On our winch drum, the tail of a 4.5 mm wire rope comes out through the flange and must be held on its outer face. Five dead turns on the hub take most of the pull. With friction of 0.1, about 430 N is left of 10 kN.

The tail runs past an M6 weld stud, turns back and passes it again. The two runs are parallel, with their middles 6 mm either side of the stud. The stud stands 12 mm high, with a foot 7.5 mm across and 1 mm high, 32.8 mm from the drum's axis. A standard M6 nut, 5.2 mm high, tightens your part onto the rope.

The flange is flat between radii of 16 and 47 mm, measured from the drum's axis. A fixed wall faces it 14.5 mm away, and the drum turns past it. Road spray gets in. 50,000 a year.

Both runs of rope lie the same distance from the stud, so one plate over the pair grips them evenly. I turn its sides down to make a channel, which keeps the runs from spreading. It is 2 mm S355, pierced, notched and bent in a progressive die, and zinc plated.

The inside is 19 mm wide. The ropes' outer edges are 16.5 mm apart, which leaves room for the 1.6 mm bend radii. Outside it is 23 mm wide and 16 mm long, so it stays on the flange's flat ring.

The sides reach 3.7 mm below the plate. A round 4.5 mm rope therefore touches first, and the nut can flatten it by about 0.8 mm before the sides land on the flange.

The hole is 6.6 mm for the M6 stud. With the nut on, everything ends about 12 mm above the flange, clear of the wall. The slip load against 430 N is to be tested.

CAD program (OpenSCAD, mm):

```openscad
// Rope clamp, drawn upside down: the nut bears on z = 0 and the sides rise toward the flange.

$fn = 96;

CLAMP_L = 16;
CLAMP_W = 23;
CLAMP_H = 5.7;
CLAMP_T = 2;
CLAMP_R = 1.6;
CLAMP_HOLE = 6.6;

eps = 0.01;

// A rectangle standing on y = 0, its two lower corners rounded.
module round_bottom(width, height, radius) {
    intersection() {
        translate([-width / 2, 0])
            square([width, height]);
        offset(r = radius)
            translate([-width / 2 + radius, radius])
                square([width - 2 * radius, height]);
    }
}

// A bent U along x, its back on z = 0.
module channel(length, width, height, thick, radius) {
    rotate([90, 0, 90])
        linear_extrude(height = length, center = true)
            difference() {
                round_bottom(width, height, radius + thick);
                translate([0, thick])
                    round_bottom(width - 2 * thick, height - thick + eps, radius);
            }
}

module clamp() {
    difference() {
        channel(CLAMP_L, CLAMP_W, CLAMP_H, CLAMP_T, CLAMP_R);
        translate([0, 0, -eps])
            cylinder(d = CLAMP_HOLE, h = CLAMP_T + 2 * eps);
    }
}

clamp();
```
